The fixed body of a sealed rocker switch in a boat's panel. Datum: panel front z = 0, switch centre, y up the panel.

- Panel 3 mm thick, opening 21.1 x 36.8 mm; 1.5 mm foam seals on its face.
- Pivot pin, 2 mm, along x at z = 6.1. On it swings a stem ±9° (±11° with play): a 10 mm ball, 10.1 mm wide head above, 6.8 mm shank below.
- O-ring 8 x 1.5 seals on the ball; O-ring 3 x 1 on a 3 mm LED at y = 10.25.
- The rocker, 23.5 x 50.5 mm, lands on the housing at z = 3; push 100 N.
- A base closes it at z = −21.2. Inside stand 17.3 x 28.7 mm of works and two hooks, whose 5.8 x 2.4 mm barbs catch 12 mm above the base at x = ±9.4.
- The base's end wings, 8 mm wide, start at y = ±16.6.
- Screw heads, 8 mm across, at x = ±15, y = −27.5.
- IP66 front; flame retardant.

Flame-retardant PBT with 30 % glass suits a stiff body round live contacts. It is injection moulded and parted under the flange; one slide a side cores a pin hole and a hook window.

The flange, 24.5 x 50.5 mm, has 3 mm corners: a square one would run into the screw head. It stands 1 mm off the panel to squeeze the foam by about a third. Heels under its ends reach down to 0.35 mm and pass a hard push to the panel.

The body, 20.6 x 32 mm, leaves room for the wings. Ribs 36.4 mm long centre it in the opening.

The O-ring's seat, 11 mm across with its floor at z = 2.6, makes the ball squeeze the ring by 0.26 mm, or 17 %. The seat runs on up between the ears, so that its core draws out. The 9 mm hole below clears the swinging shank. The LED's seat of 4.6 mm squeezes its ring by 20 %.

CAD program (FreeCAD, mm):

```python
"""Switch housing."""

from math import cos, radians, tan
import FreeCAD as App
import Part
from FreeCAD import Vector

PLATE_T = 3
TAB_T = 0.8
CONTACT_H = 1.5
CONTACT_AT = 9
DRAFT = 1
LONG_DRAFT = 0.6
ROOT_R = 0.5
PLAY = 0.2  # across a moulded seat
CAP_L = 50.5
CAP_R = 3
GRIP_AT = 13
GRIP_PITCH = 2.75
LENS_Y = GRIP_AT - GRIP_PITCH
FLANGE_W, FLANGE_L = 24.5, CAP_L
FLANGE_Z = 1
FLANGE_TOP = 3
HEEL_T, HEEL_Z = 1.5, 0.35  # heels under the flange's ends take a hard push on the rocker to the plate
BODY_W, BODY_L, BODY_WALL, SPIGOT_L = 20.6, 32, 1.3, 36.4
WELL_D = 14
WELL_TOP = 4.8
RING_SEAT = 11
RING_FLOOR = 2.6
STEM_HOLE = 9
EAR_X = 5.25
EAR_T = 2.2
EAR_W = 6
PIN_D = 2
PIN_HOLE = PIN_D + PLAY
LED_BOSS = 7.4
LED_SEAT = 4.6
LED_SEAT_TOP = 3.5
LED_LEAD_IN = 0.9
LED_HOLE = 3.2
WING_W = 8
HOOK_W = 6
HOOK_H = 12
BARB_H = 2.4
WINDOW_W, WINDOW_H, WINDOW_SILL = HOOK_W + 2 * PLAY, BARB_H + PLAY, HOOK_H - PLAY / 2  # the barbs clear the sills before the rim seats
TIP = 12
PIVOT_Z, ARM = 6.1, 17.6  # the pivot, and from there down to the knife edge that the seesaw hangs on
DROP = 3.2
CONTACT_R = 10
FULCRUM_Z = PIVOT_Z - ARM
CROWN_CENTRE = App.Rotation(Vector(1, 0, 0), TIP).multVec(
    Vector(0, -CONTACT_AT, CONTACT_R - CONTACT_H - DROP - TAB_T)
)  # of the moving contact's face, from the knife edge
FULCRUM_H = 2 * CONTACT_R * cos(radians(TIP / 2)) - CROWN_CENTRE.z - CONTACT_R + CONTACT_H + TAB_T  # the contacts meet with the seesaw tipped
FLOOR_Z = FULCRUM_Z - FULCRUM_H


def outline(w, l, z, at=(0, 0), r=0):
    """A rectangular wire w x l at z, its corners rounded by r."""
    x, y = w / 2 - r, l / 2 - r
    corners = [Vector(at[0] + i * x, at[1] + j * y, z) for i, j in ((1, 1), (-1, 1), (-1, -1), (1, -1))]
    if not r:
        return Part.makePolygon(corners + corners[:1])
    arcs = [Part.makeCircle(r, c, Vector(0, 0, 1), 90 * i, 90 * i + 90) for i, c in enumerate(corners)]
    edges = []
    for i, arc in enumerate(arcs):
        edges += [Part.makeLine(arcs[i - 1].Vertexes[-1].Point, arc.Vertexes[0].Point), arc]
    return Part.Wire(edges)


def pad(w, l, z0, z1, at=(0, 0), r=0, draft=0):
    """A rectangle w x l at z0, extruded to z1 and narrowing that way by the draft."""
    lean = abs(z1 - z0) * tan(radians(draft))
    far = outline(w - 2 * lean, l - 2 * lean, z1, at, r - lean if r else 0)
    return Part.makeLoft([outline(w, l, z0, at, r), far], True, True)


def boss(d, z0, z1, at=(0, 0), draft=0, turn=0):
    """A circle at z0, extruded to z1 and narrowing that way by the draft; turn swings its seam from +x."""
    h = abs(z1 - z0)
    base = Vector(at[0], at[1], z0)
    way = Vector(0, 0, 1 if z1 > z0 else -1)
    if not draft:
        return Part.makeCylinder(d / 2, h, base, way)
    cone = Part.makeCone(d / 2, d / 2 - h * tan(radians(draft)), h, base, way)
    return cone.rotated(base, Vector(0, 0, 1), turn)


def body_rim():
    """Width and length of the housing's open end."""
    lean = 2 * (FLANGE_Z - FLOOR_Z) * tan(radians(LONG_DRAFT))
    return BODY_W - lean, BODY_L - lean


rim_w, rim_l = body_rim()
lamp = (0, LENS_Y)

housing = (
    pad(FLANGE_W, FLANGE_L, FLANGE_Z, FLANGE_TOP, r=CAP_R, draft=DRAFT)
    .fuse(pad(FLANGE_W, FLANGE_L, FLANGE_Z, HEEL_Z, r=CAP_R, draft=DRAFT))
    .cut(pad(2 * FLANGE_W, FLANGE_L - 2 * HEEL_T, FLANGE_Z, 0, draft=-DRAFT))
    .fuse(pad(BODY_W, BODY_L, FLANGE_Z, FLOOR_Z, r=2, draft=LONG_DRAFT))
)

# ribs centre it in the cut-out
rib_points = [
    Vector(WING_W / 2 + 2, y, z)
    for y, z in [
        (-BODY_L / 2 + 0.5, -3 * PLATE_T), (BODY_L / 2 - 0.5, -3 * PLATE_T), (SPIGOT_L / 2 - 0.1, -PLATE_T), (SPIGOT_L / 2, FLANGE_Z),
        (-SPIGOT_L / 2, FLANGE_Z), (0.1 - SPIGOT_L / 2, -PLATE_T),
    ]
]
rib = Part.Face(Part.makePolygon(rib_points + rib_points[:1])).extrude(Vector(BODY_WALL, 0, 0))
housing = housing.fuse(rib).fuse(rib.mirror(Vector(0, 0, 0), Vector(1, 0, 0)))

cavity = pad(rim_w - 2 * BODY_WALL, rim_l - 2 * BODY_WALL, FLOOR_Z, FLANGE_Z, r=0.8, draft=LONG_DRAFT)
cavity_top = max(cavity.Faces, key=lambda face: face.CenterOfMass.z)
cavity = cavity.makeFillet(ROOT_R, cavity_top.Edges)
housing = (
    housing.cut(cavity)
    .fuse(boss(WELL_D, FLANGE_TOP, WELL_TOP, draft=DRAFT))
    .fuse(boss(LED_BOSS, FLANGE_TOP, WELL_TOP, lamp, draft=DRAFT, turn=-90))
)
for side in (-1, 1):
    housing = housing.fuse(
        pad(EAR_T, EAR_W, FLANGE_TOP, PIVOT_Z + EAR_W / 2, (side * (EAR_X + EAR_T / 2), 0), r=0.5, draft=LONG_DRAFT)
    )

housing = (
    housing.cut(boss(RING_SEAT, RING_FLOOR, WELL_TOP))
    .cut(boss(RING_SEAT, WELL_TOP, PIVOT_Z + EAR_W / 2, draft=-LONG_DRAFT, turn=90))  # the seat's core draws out between the ears
    .cut(boss(STEM_HOLE, FLANGE_Z, WELL_TOP))
    .cut(boss(LED_SEAT, FLANGE_Z, LED_SEAT_TOP, lamp))
    .cut(boss(LED_SEAT, FLANGE_Z + LED_LEAD_IN, FLANGE_Z, lamp, draft=-30))  # leads the O-ring in
    .cut(boss(LED_HOLE, FLANGE_Z, WELL_TOP, lamp))
)

pin_hole = Part.makeCylinder(PIN_HOLE / 2, 2 * FLANGE_W, Vector(-FLANGE_W, 0, PIVOT_Z), Vector(1, 0, 0))
windows = Part.makeBox(
    2 * FLANGE_W, WINDOW_W, WINDOW_H, Vector(-FLANGE_W, -WINDOW_W / 2, FLOOR_Z + WINDOW_SILL)
)  # windows for the base's hooks

result = housing.cut(pin_hole).cut(windows).removeSplitter()
Part.show(result)
```
